A small brushed motor drives a floor robot's wheel through gears, and this is the pinion on its shaft. The shaft is 2 mm steel, knurled, and ends 5.7 mm above the gear case's floor. The motor's front boss ends 0.5 mm below that floor. The pinion meshes at a 14.0 mm centre distance with a 44-tooth acetal gear of module 0.5, profile shift -0.3, whose teeth lie 1 to 5 mm above the floor and which can float by 0.35 mm.

Peak torque is 8.4 mN m before losses, at about 4,900 rpm, reversing often. The case is greased and closed. 600,000 are needed each year.

At module 0.5, a 14.0 mm centre distance leaves 12 teeth. I shift them by +0.3, which avoids undercut and suits the mating gear.

The tooth force is only 8.4 / 3 = 2.8 N, so brass isn't needed for strength. Moulded acetal is quiet and comes off the tool finished. The pinion is 5 mm long, from 0.5 to 5.5 mm above the floor. That overlaps the 4 mm teeth of its mate by 0.5 mm at each end, so the mate's float costs no contact.

It holds by a press fit: a 1.96 mm bore on the knurled 2 mm shaft, with 1.5 mm of wall left between bore and tooth root. A 0.3 mm chamfer at the motor's end starts it straight. The knurl's grip under reversing load at running temperature still has to be tested.

The part in OpenSCAD (millimetres):

```openscad
// Wheel pinion. z = 0 lies 2 mm below the gear case's floor, and the motor is toward -z.

$fn = 96;

PINION = 12;
SHIFT = 0.3;
WHEEL_STAGES = [[0.8, 47], [0.6, 50], [0.5, 44]]; // module and wheel's teeth, from the axle to the motor
CASE_H = 12.6;
TIER_A = [2.5, 7.5];

function polar(r, angle) = r * [cos(angle), sin(angle)];

function involute(a) = tan(a) - a * PI / 180;

// Points on the arc from a through b to c.
function arc(a, b, c, steps = 12) =
    let (
        u = b - a,
        v = c - a,
        uu = u * u,
        vv = v * v,
        centre = a + [v.y * uu - u.y * vv, u.x * vv - v.x * uu] / (2 * cross(u, v)),
        p = a - centre,
        q = c - centre,
        start = atan2(p.y, p.x),
        turn = atan2(cross(p, q), p * q)
    )
    [for (i = [0:steps]) centre + polar(norm(p), start + turn * i / steps)];

// A round feature from its root z0 to its tip z1.
module peg(d, z0, z1) {
    translate([0, 0, z0])
        cylinder(d = d, h = z1 - z0);
}

// The chamfer at the mouth of a bore that runs up from z.
module lead_in(d, z, size = 0.4) {
    translate([0, 0, z - 0.1])
        cylinder(r1 = d / 2 + size + 0.1, r2 = d / 2 - 0.1, h = size + 0.2);
}

// A spur gear's outline, 20 degree involute, with a tooth on +x.
module teeth(m, count, shift = 0) {
    pitch = m * count / 2;
    pressure = 20;
    base = pitch * cos(pressure);
    root = pitch + m * (shift - 1.25);
    tip = pitch + m * (shift + 0.95);
    thick = m * (PI / 2 + 2 * shift * tan(pressure) - 0.12);
    low = max(base, root);
    mid = (low + tip) / 2;
    step = 360 / count;

    function half(r) =
        (thick / 2 / pitch + involute(pressure) - involute(acos(min(base / r, 1)))) * 180 / PI;

    polygon([
        for (k = [0:count - 1])
            let (at = step * k)
            each concat(
                low > root ? [polar(root, at - half(root))] : [],
                arc(polar(low, at - half(low)), polar(mid, at - half(mid)), polar(tip, at - half(tip))),
                arc(polar(tip, at + half(tip)), polar(mid, at + half(mid)), polar(low, at + half(low))),
                low > root ? [polar(root, at + half(root))] : []
            )
    ]);
}

module pinion(m, count, z0, z1) {
    translate([0, 0, z0])
        linear_extrude(height = z1 - z0)
            teeth(m, count, SHIFT);
}

difference() {
    pinion(WHEEL_STAGES[2][0], PINION, TIER_A[0], TIER_A[1]);
    peg(1.96, 0, CASE_H);
    lead_in(1.96, TIER_A[0], size = 0.3);
}
```
